- Job: close the top of a sheet-steel cabinet on a vehicle, and hold the upper edge of the removable panel on its open side.
- Datum: the vehicle's middle and the ground, with X toward the cabinet.
- The cabinet's walls are 2 mm steel. Their outer faces are at X 425 and Y ±300, with corners of radius 50, and their top edge is at Z 618. The lid becomes a permanent part of this shell, with a smooth outside.
- The open side is at X 253. Side flanges there end at Z 595.5, and the side walls are cut down to the same height from the open side to X 258.
- The panel lies against X 253 and reaches Z 611. Three M4 screws hold it at Z 604, Y 0 and ±230, and are driven from outside. It is taken off for service.
- Two antenna sockets with 6.35 mm threads stand upright at X 278, Y 267 and Y 285.
- Indoors, among people who may lean on it.
- Quantity: 1,000 a year.

A flat lid would close the cabinet but give the panel's screws nothing to hold. One bend solves both: the sheet turns down at X 253 and forms a lip that ends at Z 596, 0.5 mm above the side flanges. The lip also stiffens the edge that has no wall under it.

I use 2 mm DC01, like the walls, laser-cut and bent. It can then be welded to them and painted with them. The outline matches the walls' outer faces, including the 50 mm corners, so the seam can be ground smooth. The bend alone doesn't close the outside: behind each end of the lip, between X 255 and the side wall at X 258, it leaves a slot 3 mm wide and 22.5 mm high. A flange turned back from the lip would be only 5 mm long, too short to bend in 2 mm sheet. So a strip of the same sheet, 2.5 mm wide and 22 mm high, is welded to the back of the lip at each end, with one corner rounded to fit inside the bend. The 0.5 mm left beside and below it is filled when the lid is welded to the walls, and ground flush before painting.

Thread cut in 2 mm sheet would hold fewer than three turns of M4, and the panel comes off often. The lip therefore has three 5.4 mm holes for pressed-in nuts. Their centres are 8 mm above its lower edge. Two 6.5 mm holes take the antenna sockets. They have 0.15 mm to spare, and powder paint 0.06 to 0.1 mm thick on their walls would take 0.12 to 0.2 mm, so they are plugged for painting, like the nuts' threads.

The part in CadQuery (millimetres):

```python
"""Rear lid."""

import cadquery as cq

TOP_L, TOP_W, TOP_R, LID_Z, SKIN = 850, 600, 50, 620, 2
LANE = 253
LIP_Z = 596
STRIP_W, BITE = 2.5, 0.5  # strips behind the lip's ends, and how far they are drawn into the sheet to join it
PANEL_Y = 286
UPPER_SCREWS = [(-PANEL_Y, 556), (-230, 604), (0, 604), (230, 604), (PANEL_Y, 556)]
ANTENNAS = [(-278, -285), (-278, -267)]
ANTENNA_HOLE = 6.5
CLINCH = {3: (4.2, 6.3, 1.5), 4: (5.4, 7.9, 2), 5: (6.4, 8.7, 2)}  # self-clinching nuts: hole, body and height

LIP_NUTS = UPPER_SCREWS[1:-1]

x, y = TOP_L / 2, TOP_W / 2
sheet = (
    cq.Workplane("XZ")
    .moveTo(x, LID_Z)
    .lineTo(LANE + 2 * SKIN, LID_Z)
    .tangentArcPoint((LANE, LID_Z - 2 * SKIN), relative=False)
    .lineTo(LANE, LIP_Z)
    .lineTo(LANE + SKIN, LIP_Z)
    .lineTo(LANE + SKIN, LID_Z - 2 * SKIN)
    .tangentArcPoint((LANE + 2 * SKIN, LID_Z - SKIN), relative=False)  # a bend has one thickness inside
    .lineTo(x, LID_Z - SKIN)
    .close()
    .extrude(y, both=True)
    .edges("|Z and >X")
    .fillet(TOP_R)
)

strips = (
    cq.Workplane("XY", origin=(0, 0, LIP_Z))
    .pushPoints([(LANE + SKIN - BITE, side * (y - SKIN / 2)) for side in (-1, 1)])
    .box(STRIP_W + BITE, SKIN, LID_Z - SKIN + BITE - LIP_Z, centered=(False, True, False))
)
sheet = sheet.union(strips)  # welded on; they fill the slots to the side walls

nut_holes = cq.Workplane("YZ", origin=(LANE, 0, 0)).pushPoints(LIP_NUTS).circle(CLINCH[4][0] / 2).extrude(SKIN)
antenna_holes = (
    cq.Workplane("XY", origin=(0, 0, LID_Z))
    .pushPoints([(-u, -v) for u, v in ANTENNAS])
    .circle(ANTENNA_HOLE / 2)
    .extrude(-SKIN)
)

result = sheet.cut(nut_holes).cut(antenna_holes)
```
